In a floor robot's gearbox this shaft carries torque from a gear down through a freely turning sleeve to a pinion, and up to a belt pulley. With its foot as datum, the acetal pinion sits at 0 to 4.6 mm, the sleeve's plain bore (2.9 mm at its lower end, 3.1 mm at its upper) spans 4.8 to 15.8 mm, the acetal gear's hub sits at 16.1 to 20.9 mm and the acetal pulley at 20.9 to 26.1 mm; all three have 1.98 mm bores, must not slip or creep along the shaft, and go on from the nearer end. It runs at 267 rpm with 13 mN m, sees 70 mN m when the motor stalls, lives in grease indoors, and is wanted 200,000 times a year.

Up to 70 mN m must pass through thin acetal hubs, so I can't rely on a heavy press fit. The seats are 2 mm in 1.98 mm bores, which stretches the acetal only 1%, and a straight knurl carries the torque. A plain seat, greased, at friction 0.1, holds only some 46 mN m in the gear's 5 mm hub, 24 short of the stall, and less as the acetal creeps. So each seat has a straight knurl of 20 ridges, rolled to 2.1 mm over the crests and 1.9 mm at the roots. It ends 0.2 mm short of the shoulder, which leaves room for the rolls. Biting 0.06 mm deep over 4 mm of length, the ridges load the acetal with 70/(20 x 0.06 x 4) = 15 MPa at stall.

Between the seats stands a 2.8 mm journal, from 4.6 to 16.1 mm. It runs in the sleeve with 0.1 mm of play at the tight end, and its two shoulders stop the pinion and the gear at the right height; the pulley then stops on the gear's hub. Both ends are pointed by 0.25 mm to enter the bores.

At stall the 2 mm seat sees 16 x 70/(π x 2³) = 45 MPa in shear, or 52 MPa across the knurl's 1.9 mm roots, which soft C10C steel bears easily. At 200,000 a year I head it from 2.8 mm wire, extrude both ends down to 2 mm and roll the knurls, which wastes no steel; turning would be slower.

The part in build123d (millimetres):

```python
"""Vertical shaft. Each seat has one straight knurl; gear and pulley slide down the upper one in their own grooves"""

from build123d import *

SHAFT_D = 2  # the seats before they are knurled
KNURL_D, KNURL_ROOT, RIDGES = 2.1, 1.9, 20  # over the crests and at the roots
NECK = 0.2  # left plain between knurl and shoulder, for the rolls
JOURNAL_D = 2.8
GEAR_SEAT_Z = 33.7
SHAFT_Z, SHAFT_L, PINION_L = 17.6, 26.1, 4.6


def half_section(*corners):
    """The section of a round piece from corners (radius, height) or (radius, height, rounding)."""
    with BuildSketch(Plane.XZ) as section:
        with BuildLine():
            Polyline([c[:2] for c in corners], close=True)
        make_face()
        for r, z, size in (c for c in corners if len(c) == 3):
            fillet(section.vertices().sort_by_distance((r, z, 0))[0], size)
    return section.sketch


def stepped_section(length, low, high):
    """A shaft with a journal between two shoulders, and beyond each a plain neck and a pointed seat, as wide as the knurl's crests."""
    seat, journal, crest = SHAFT_D / 2, JOURNAL_D / 2, KNURL_D / 2
    point = crest - seat + 0.2
    return [
        (0, 0), (crest - point, 0), (crest, point), (crest, low - NECK), (seat, low - NECK), (seat, low), (journal, low),
        (journal, high), (seat, high), (seat, high + NECK), (crest, high + NECK), (crest, length - point), (crest - point, length), (0, length)]


SHAFT_SHOULDERS = (PINION_L, GEAR_SEAT_Z - SHAFT_Z)

with BuildPart() as shaft:
    revolve(half_section(*stepped_section(SHAFT_L, *SHAFT_SHOULDERS)), Axis.Z)
    # The knurls' grooves, as large as the ridges that they raise from the 2 mm seat
    for start, end in ((0, SHAFT_SHOULDERS[0] - NECK), (SHAFT_SHOULDERS[1] + NECK, SHAFT_L)):
        with BuildSketch(Plane.XY.offset(start)):
            with PolarLocations(KNURL_ROOT / 2, RIDGES):
                Polygon((0, -0.035), (0.12, -0.155), (0.12, 0.155), (0, 0.035), align=None)
        extrude(amount=end - start, mode=Mode.SUBTRACT)

result = shaft.part
```
